Inside a rotating camera's barrel, this part holds the spindle's rear bearing and the motor that turns it. It seats in a 54 mm bore against a shoulder, the datum, which has four M2 threads on a 46 mm circle. The bearing (17 x 26 x 5 mm) lies from 8 to 13 mm behind the datum, and a 22 mm gear hub turns inside, just ahead of it. The gear motor is 12 x 10 mm and 24 mm long, with a 4 mm pilot, two M1.6 threads 9 mm apart and a 6.2 mm shaft; its axis is 20 mm from the spindle's, and its 3 mm wide pinion begins 1.8 mm ahead of the datum. Round the motor's axis the shoulder has a recess, 13 mm across and 5.2 mm deep, for the pinion and the heads of the motor's screws. A circuit board is carried behind on three M2 posts. A knock on the camera puts about 190 N on the bearing. The room is dry, and 120 are needed a year.

What matters is that the bearing runs true to the barrel. So I turn the part from 6061 aluminium and cut the 53.95 mm pilot and the 26 mm bearing seat in one chucking.

It is a 4 mm disc with a boss to the rear, 29.4 mm across, that holds the bearing. The boss's wall is 1.7 mm; 190 N on the seat is only 190 / (26 × 5) = 1.5 MPa. The bore ahead of the bearing is 23 mm, which clears the gear's hub by 0.5 mm and leaves a shoulder for the outer ring.

The motor's shaft is too short for the full disc: it would reach only 0.4 mm into the pinion. A milled pocket leaves 1.5 mm under the motor, and the shaft then goes almost through the pinion. The pocket stops 0.1 mm short of the boss and runs out at the rim.

Four M2 clearance holes match the barrel, and three M2 threads on the same 46 mm circle take the board's posts.

CAD program (CadQuery, mm):

```python
"""Bridge. z points ahead along the spindle's axis; the barrel's shoulder, the datum, is at z = 52."""

import cadquery as cq

CLEARANCE = {1.6: 1.8, 2: 2.2, 2.5: 2.7, 3: 3.4, 4: 4.5, 5: 5.5, 6: 6.6}
EDGE = 0.3  # turned edges are broken by this
PLAY = 0.05  # running and slip fits, off the shaft
BARREL_BORE = 54
ROLL_BEARINGS = (39, 58)
BRIDGE_Z = (48, 52)
FINE_MODULE = 0.5
PINION_TEETH = 16
ROLL_TEETH = 64
ROLL_MOTOR_Y = FINE_MODULE * (PINION_TEETH + ROLL_TEETH) / 2
ROLL_MOTOR_Z = 50.5

(rear, front), pilot, bearing = BRIDGE_Z, (BARREL_BORE - PLAY) / 2, ROLL_BEARINGS[0]

bridge = (
    cq.Workplane("XZ")
    .polyline([
        (13, bearing + EDGE), (13 + EDGE, bearing),
        (14.7 - EDGE, bearing), (14.7, bearing + EDGE),
        (14.7, rear),
        (pilot - EDGE, rear), (pilot, rear + EDGE),
        (pilot, front - EDGE), (pilot - EDGE, front),
        (11.5 + EDGE, front), (11.5, front - EDGE),
        (11.5, bearing + 5 + EDGE), (11.5 + EDGE, bearing + 5),
        (13, bearing + 5),  # 6803, H7
    ])
    .close()
    .revolve(360, (0, 0, 0), (0, 1, 0))
)

pocket = (
    cq.Workplane("XY", origin=(0, ROLL_MOTOR_Y, rear))
    .center(0, (12 - 5.2) / 2)
    .rect(15, 12 + 5.2)
    .extrude(ROLL_MOTOR_Z - rear)
    .edges("|Z")
    .fillet(2.1)
)

result = (
    bridge.cut(pocket)
    .faces(">Z")
    .workplane(origin=(0, 0, front))
    .pushPoints([(0, ROLL_MOTOR_Y)])
    .hole(4)
    .pushPoints([(-4.5, ROLL_MOTOR_Y), (4.5, ROLL_MOTOR_Y)])
    .hole(CLEARANCE[1.6])
    .polarArray(23, 45, 360, 4)
    .hole(CLEARANCE[2])
    .polarArray(23, 30, 360, 3)
    .hole(2)
)
```
